The hot zone of a gas pressure sintering furnace lies in a square casing, whose top needs a cover that stays inside a vessel bore of 335 mm radius and carries 3 kg of insulation on two M8 bolts. Measured from the zone's axis and front edge, the insulation reaches 228.4 mm up and to each side; the casing's lower trough, 2 mm thick, runs from 5 to 490.4 mm back and ends 100 mm up, a plate closes the rear, the bolts stand on the centre line at 110 and 330 mm, and two fixed 8 mm thermocouple sheaths pass at 166 and 260 mm. Its sides hold the inner door's upper hinge arm, pulling 70 N, and a clamp lug, 140 mm up; in vacuum or inert gas it grows 0.82 % from a point 22 mm ahead and 251 mm below; 20 a year are needed.

This cover has to hang the roof insulation, join the trough and leave room in the round bore. It is laser-cut from 2 mm stainless steel 304 and bent twice to a channel, 460.8 mm wide outside, with legs 130.4 mm deep that meet the trough edge to edge for welding. Growth of 0.82 % at 18 µm per metre and kelvin means a rise of about 455 K, which 304 stands without rusting when the furnace is next opened to damp air.

The bends have an inside radius of 2 mm, so the outer corners reach 324 mm from the axis. That leaves 11 mm to the bore, of which growth takes about 4.

Two 9 mm holes pass the M8 bolts. The thermocouple holes are 14 mm, 3 mm clear of each sheath all round, because the rear one moves 282 x 0.0082 = 2.3 mm back when hot. A 9 mm hole there would press on the sheath.

The model, in build123d:

```python
"""Casing roof, about the zone's axis; y = 0 is its own front edge, 5 mm behind the zone's."""

from build123d import *

SHEET = 2
BEND_R = 2
PORT_BORE = 14
THERMOCOUPLE_Y = (326, 420)
ZONE_Y = 160
ZONE_LENGTH = 430
ZONE_HALF = 165
FELT = 30
LINER = 3
FOIL = 0.4
INNER_HALF = ZONE_HALF + LINER                  # the hot faces of inner and outer felt
OUTER_HALF = INNER_HALF + FELT + FOIL
CASING_HALF = OUTER_HALF + FELT                 # inside the sheet
CASING_OUT, CASING_SEAM = CASING_HALF + SHEET, 100
ZONE_END = ZONE_Y + ZONE_LENGTH
CASING_Y, CASING_END = ZONE_Y + 5, ZONE_END + 2 * FELT + FOIL
FELT_BOLT_Y = (270, 490)
CLEAR = {4: 4.5, 5: 5.5, 6: 6.6, 8: 9, 10: 11, 12: 13.5, 16: 17.5}
Z = Vector(0, 0, 1)
CUT = Mode.SUBTRACT
STANDING = (Align.CENTER, Align.CENTER, Align.MIN)


def holes(d, places, along, depth):
    with Locations(*(Plane(origin=p, z_dir=along) for p in places)):
        Cylinder(d / 2, depth, align=STANDING, mode=CUT)


def outline(corners):
    """A closed polygon; a third number rounds that corner."""
    with BuildSketch(mode=Mode.PRIVATE) as sketch:
        Polygon(*(c[:2] for c in corners), align=None)
        for c in corners:
            if len(c) > 2:
                fillet(sketch.vertices().sort_by_distance((c[0], c[1], 0))[0], c[2])
    return sketch.sketch


def prism(sketch, plane, start, end, mode=Mode.ADD):
    """The sketch, laid on the plane and extruded between two heights over it."""
    extrude(plane.offset(start) * sketch, end - start, dir=plane.z_dir, mode=mode)


def folded(line, thick=SHEET, radius=BEND_R):
    """The section of bent sheet that lies to the left of a line of corners."""
    points = [Vector(*p) for p in line]
    ways = [(b - a).normalized() for a, b in zip(points, points[1:])]
    near, far = [], []
    for point, before, after in zip(points, ways[:1] + ways, ways + ways[-1:]):
        other = point + Z.cross(before + after) * (thick / (1 + before.dot(after)))
        turn = before.cross(after).Z
        radii = [(), ()] if abs(turn) < 1e-6 else [(radius + thick,), (radius,)][::1 if turn > 0 else -1]
        near.append((point.X, point.Y, *radii[0]))
        far.append((other.X, other.Y, *radii[1]))
    return outline(near + far[::-1])


with BuildPart() as part:
    prism(folded([(CASING_OUT, CASING_SEAM), (CASING_OUT, CASING_OUT), (-CASING_OUT, CASING_OUT), (-CASING_OUT, CASING_SEAM)]), Plane.XZ, CASING_Y - CASING_END, 0)
    holes(CLEAR[8], [(0, y - CASING_Y, 0) for y in FELT_BOLT_Y], Z, CASING_OUT)
    holes(PORT_BORE, [(0, y - CASING_Y, 0) for y in THERMOCOUPLE_Y], Z, CASING_OUT)

result = part.part
```
